The front half of a round floor robot must feel knocks: this shell moves back 4 mm and trips two switches. From the robot's centre and the floor, the skin has a radius of 178 mm at 17 up and leans in 3° to 105. The fixed rear shell starts 4.5 ahead of centre. Ahead of that only its deck goes on, 101.4 up, and carries a fixed top panel of 160 radius. A sliding strip carries the part on a seat 31 up, with screws at (±60, 158 ahead) and (±122, 117 ahead); below 31 the strip itself forms the front, as far back as 24.3 ahead. Return springs want pushing at ±105, 125.9 ahead and 43 up; the switches want flags at ±83, 146 ahead and 52 up. A laser scanner, with 8 mm lenses 88.5 up, looks out nearly all round the front, through a slot from 82.4 to 95.4 up in the skin and a curved window of 166.5 outer radius, which spans 81 to 96.8 up. A camera pane, 77.6 × 30.1, sits 168 ahead, from 41.7 to 71.8 up. 60,000 yearly.

A thin skin that takes daily knocks is right for ABS, injection moulded with a 2.4 mm wall. It ends 9 mm ahead of centre, so 4.5 mm of gap takes the 4 mm of travel.

The scanner's slot is the weak point. It runs to 27 mm ahead of centre on both sides and almost cuts off the rim above. So the rim turns inward at the top, from a radius of about 173 to 166 mm, and becomes an angle section. Pushed right back, it still clears the top panel by 2 mm. A ledge above and below the slot reaches in to 166.5 mm, where the curved window is bonded and ties both edges together. The ledges narrow the slot from 13 mm at the skin to 11.9 mm at the window, which still clears the scanner's lenses by 1.5 mm below and 2.3 mm above.

The camera's recess flares outward at about 43° at the sides, and leaves a 2 mm ledge for the pane. Blocks on the seat take the four screws, and thin ribs make the spring pushers and switch flags. They all run straight back from the skin, in the direction in which the mould opens. Only the screws' pilot holes run across it, up from the seat, so their four core pins must draw out downward before the mould opens.

The model, in build123d:

```python
"""Bumper."""

import math
from build123d import *

DRAFT = 0.6
WALL = 2.4
RIB = 1.6
PILOT_D = 2.3
CLEAR_D = 3.3
FAR = 700
ROBOT_R, ROBOT_H, SKIRT, LEAN = 178, 105, 17, 3
RIM_R = 166
BUMPER_END = -9
STRIP_Z = (23, 31)
STRIP_END = -24
SLOT_Z, SLOT_END = (82.4, 95.4), -27
WINDOW_Y, WINDOW_W, WINDOW_Z = -168, 78, (41.5, 72)
BUMPER_SCREWS = [(60, -158), (122, -117)]
VISOR_R = 166.5
VISOR_Z = (81, 96.8)
LEDGE_FALL = 0.6
LEAF_ROOT, LEAF_Y, LEAF_TIP, LEAF_Z, LEAF_T = (64, -131), -124, 108, 36, 0.4
LEAF_STRAIGHT, LEAF_KINK = 10, 3  # free, the blade is bent twice as far: each leaf presses with 0.9 N, and 3 N at the stop
BUMPER_SWITCH, BUMPER_SWITCH_Z = (78, -132), 48
ALONG_X = Plane.YZ  # sketch in (y, z), heights in x
ALONG_Y = Plane(origin=(0, 0, 0), x_dir=(1, 0, 0), z_dir=(0, -1, 0))  # sketch in (x, z)
SIDES = (1, -1)


def tan(degrees):
    return math.tan(math.radians(degrees))


def both(*points):
    """The points and their mirror images across x = 0."""
    return [(side * p[0], *p[1:]) for p in points for side in SIDES]


def poly(*corners):
    """A polygon; a third number rounds that corner."""
    with BuildSketch() as sketch:
        area = sum(a[0] * b[1] - b[0] * a[1] for a, b in zip(corners, corners[1:] + corners[:1]))
        Polygon(*[c[:2] for c in (corners if area > 0 else corners[::-1])], align=None)
        for c in corners:
            if len(c) > 2 and c[2] > 0:
                fillet(sketch.vertices().sort_by_distance((c[0], c[1], 0))[0], c[2])
    return sketch.face()


def rect(x0, x1, y0, y1, r=0):
    with BuildSketch() as sketch:
        with Locations(((x0 + x1) / 2, (y0 + y1) / 2)):
            RectangleRounded(abs(x1 - x0), abs(y1 - y0), r) if r else Rectangle(abs(x1 - x0), abs(y1 - y0))
    return sketch.face()


def tile(at, w, h, r=0):
    return rect(at[0] - w / 2, at[0] + w / 2, at[1] - h / 2, at[1] + h / 2, r)


def disc(at, d):
    return Face(Wire.make_circle(d / 2, Plane((at[0], at[1], 0))))


def prism(face, start, end, draft=DRAFT, axis="z"):
    """The face drawn from start to end along the axis; it narrows on the way by the draft."""
    plane, way = {"z": (Plane.XY, 1), "x": (ALONG_X, 1), "y": (ALONG_Y, -1)}[axis]
    root = plane.offset(way * start)
    reach = root.z_dir * way * (end - start)
    body = Solid.extrude(root.location * face, reach)
    if draft:
        sides = [f for f in body.faces() if abs(f.normal_at().dot(root.z_dir)) < 0.01]
        body = body.draft(sides, Plane(root.origin, z_dir=reach), draft)
    return body


def rod(at, d, start, end, draft=0, axis="z"):
    return prism(disc(at, d), start, end, draft, axis)


def brick(x0, x1, y0, y1, z0, z1, r=0):
    return prism(rect(x0, x1, y0, y1, r), z0, z1, 0)


def turned(*profile, at=(0, 0), axis="z"):
    """The profile of (radius, height[, corner radius]) revolved about the axis through at."""
    body = Solid.revolve(Plane.XZ.location * poly(*profile), 360, Axis.Z)
    if axis == "y":
        return body.moved(Location((at[0], 0, at[1]), (-90, 0, 0)))
    return body.moved((ALONG_X if axis == "x" else Plane.XY).location * Location((at[0], at[1], 0)))


def lofted(sections, ruled=False, axis="z"):
    """A loft through (height, face) pairs."""
    plane, way = {"z": (Plane.XY, 1), "x": (ALONG_X, 1), "y": (ALONG_Y, -1)}[axis]
    return Solid.make_loft([(plane.offset(way * h).location * f).outer_wire() for h, f in sections], ruled)


def solids(items):
    return [s for item in items for s in (solids(item) if isinstance(item, (list, tuple)) else item.solids())]


def pad(*bodies):
    add(solids(bodies))


def cut(*bodies):
    add(solids(bodies), mode=Mode.SUBTRACT)


def common(a, b):
    return max(solids([a.intersect(b)]), key=lambda s: s.volume)


def less(a, *others):
    return max(solids([a.cut(*solids(others))]), key=lambda s: s.volume)


def grown(box, by):
    return (box[0] - by, box[1] + by, box[2] - by, box[3] + by)


def holes(places, start, end, d=CLEAR_D, axis="z"):
    cut([rod(p, d, start, end, 0, axis) for p in places])


def skin_r(z):
    return ROBOT_R - (z - SKIRT) * tan(LEAN)


def cone(inset, z0=SKIRT, z1=ROBOT_H):
    """The robot's leaning side."""
    return turned((0, z0), (skin_r(z0) - inset, z0), (skin_r(z1) - inset, z1), (0, z1))


def ahead_of(y):
    return brick(-FAR, FAR, -FAR, y, -10, 200)


def behind(y):
    return brick(-FAR, FAR, y, FAR, -10, 200)


def window_recess(grow):
    low, high = WINDOW_Z
    rows = [(-180, rect(*grown((-WINDOW_W / 2 - 11, WINDOW_W / 2 + 11, low - 11, high + 4.5), grow), 9 + grow)),
            (WINDOW_Y + grow, rect(*grown((-WINDOW_W / 2, WINDOW_W / 2, low, high), grow), 5 + grow))]
    return lofted(rows, True, "y")


low, lip = SKIRT + 2, ROBOT_H - WALL
section = [(skin_r(low), low), (skin_r(ROBOT_H), ROBOT_H - LEDGE_FALL, 2.6), (RIM_R + 1, ROBOT_H), (RIM_R, lip + 0.2), (skin_r(lip) - WALL, lip - 0.2), (skin_r(low) - WALL, low)]
with BuildPart() as part:
    pad(turned(*section))
    pad(common(turned((VISOR_R, VISOR_Z[0]), (173.5, VISOR_Z[0] - LEDGE_FALL), (173, VISOR_Z[1] + LEDGE_FALL), (VISOR_R, VISOR_Z[1])), ahead_of(SLOT_END + 2)))
    cut(behind(BUMPER_END), prism(rect(-FAR, STRIP_END, 0, STRIP_Z[1], 3), -FAR, FAR, 0, "x"))
    mouth = turned((VISOR_R - 0.5, SLOT_Z[0] + LEDGE_FALL), (175, SLOT_Z[0] - 0.1), (175, SLOT_Z[1] + 0.1), (VISOR_R - 0.5, SLOT_Z[1] - LEDGE_FALL))
    cut(common(mouth, prism(rect(-FAR, SLOT_END, SLOT_Z[0] - 0.5, SLOT_Z[1] + 0.5, 3), -FAR, FAR, 0, "x")))  # lidar slot
    pad(less(common(window_recess(2), cone(1)), brick(-FAR, FAR, -FAR, 0, 0, STRIP_Z[1])))
    cut(window_recess(0), prism(rect(*grown((-WINDOW_W / 2, WINDOW_W / 2, *WINDOW_Z), -2), 3), WINDOW_Y - 1, WINDOW_Y + 3, 0, "y"))
    # screw blocks, the pushers of the leaf springs and the flags of the switches
    inner = [prism(rect(x - 3, x + 3, STRIP_Z[1], STRIP_Z[1] + 8), y + 3, -180, -DRAFT, "y") for x, y in both(*BUMPER_SCREWS)]
    inner += [prism(tile(p, 1.8, 8), LEAF_Y - LEAF_T - (LEAF_TIP - 3 - LEAF_ROOT[0] - LEAF_STRAIGHT) * tan(LEAF_KINK) + 0.15, -180, -DRAFT, "y") for p in both((LEAF_TIP - 3, LEAF_Z + 7))]
    inner += [prism(tile(p, RIB, 7), BUMPER_SWITCH[1] - 14, -180, -DRAFT, "y") for p in both((BUMPER_SWITCH[0] + 5, BUMPER_SWITCH_Z + 4))]
    pad([common(s, cone(1, STRIP_Z[1])) for s in inner])
    holes(both(*BUMPER_SCREWS), STRIP_Z[1], STRIP_Z[1] + 9, PILOT_D)

result = part.part
```
